- The mounting face for cameras and sensors under a drone's nose.
- Datum: the plate's centre, midway between two 12 mm rails at 155 mm centres.
- Rails: four clips on them offer flat faces 10 mm below the rail axis, each with an M3 screw from below, at 65.5 mm to each side and 22.5 mm fore and aft.
- Rail supports: one at each rail, level with the plate's centre. They are 28 mm wide and about 6 mm thick along the rail, and reach 4 mm below the clip faces.
- Payloads: four M3 screws on a 45 mm square, or one 1/4-20 camera screw in the middle.
- Load: 0.75 kg, at up to 25 g in a hard landing, or 184 N down.
- Every gram counts against flight time. Outdoors; 150 a year.

This plate spans 131 mm between screws and takes 184 N, yet should weigh almost nothing. The rail supports also hang through its plane at mid-length, so a plain rectangle would hit them.

- The outline is an H: a middle 58 mm wide, and two 14 mm strips that reach out to the clips fore and aft of the supports. The supports stay 34 mm from the middle part.
- The worst case is a camera on the central screw: 92 N x 65.5 mm = 6,030 N mm. Across 52 mm of metal beside the 6.6 mm hole, 1.5 mm thick, that gives about 307 MPa.
- So it is 7075-T6, which yields near 480 MPa. A soft bending grade such as 5052 would stay bent.
- It is flat, so laser cutting makes the whole part, holes included. All outline corners, the inner ones too, have 4 mm radii.
- The eight M3 holes are 3.4 mm.

CAD program (CadQuery, mm):

```python
"""Payload plate."""

import cadquery as cq

M3_CLEAR = 3.4
RAIL_X = 77.5
CLIP_SCREW_X = 12
TRAY_T, TRAY_CORNER_R = 1.5, 4  # thickness of the plate, and radius of its outline's corners
TRAY_EAR_W = 14
PAYLOAD_W = 58
GIMBAL_PITCH = 45
CAMERA_HOLE = 6.6
TRAY_SCREW_X = RAIL_X - CLIP_SCREW_X

plate = (
    cq.Workplane("XY")
    .rect(PAYLOAD_W, GIMBAL_PITCH)
    .extrude(TRAY_T)
    .rarray(1, GIMBAL_PITCH, 1, 2)
    .rect(2 * TRAY_SCREW_X + TRAY_EAR_W, TRAY_EAR_W)
    .extrude(TRAY_T)
    .edges("|Z")
    .fillet(TRAY_CORNER_R)
    .faces(">Z")
    .workplane(origin=(0, 0, 0))
    .hole(CAMERA_HOLE)
)
for across in (GIMBAL_PITCH, 2 * TRAY_SCREW_X):
    plate = plate.rarray(across, GIMBAL_PITCH, 2, 2).hole(M3_CLEAR)

result = plate
```
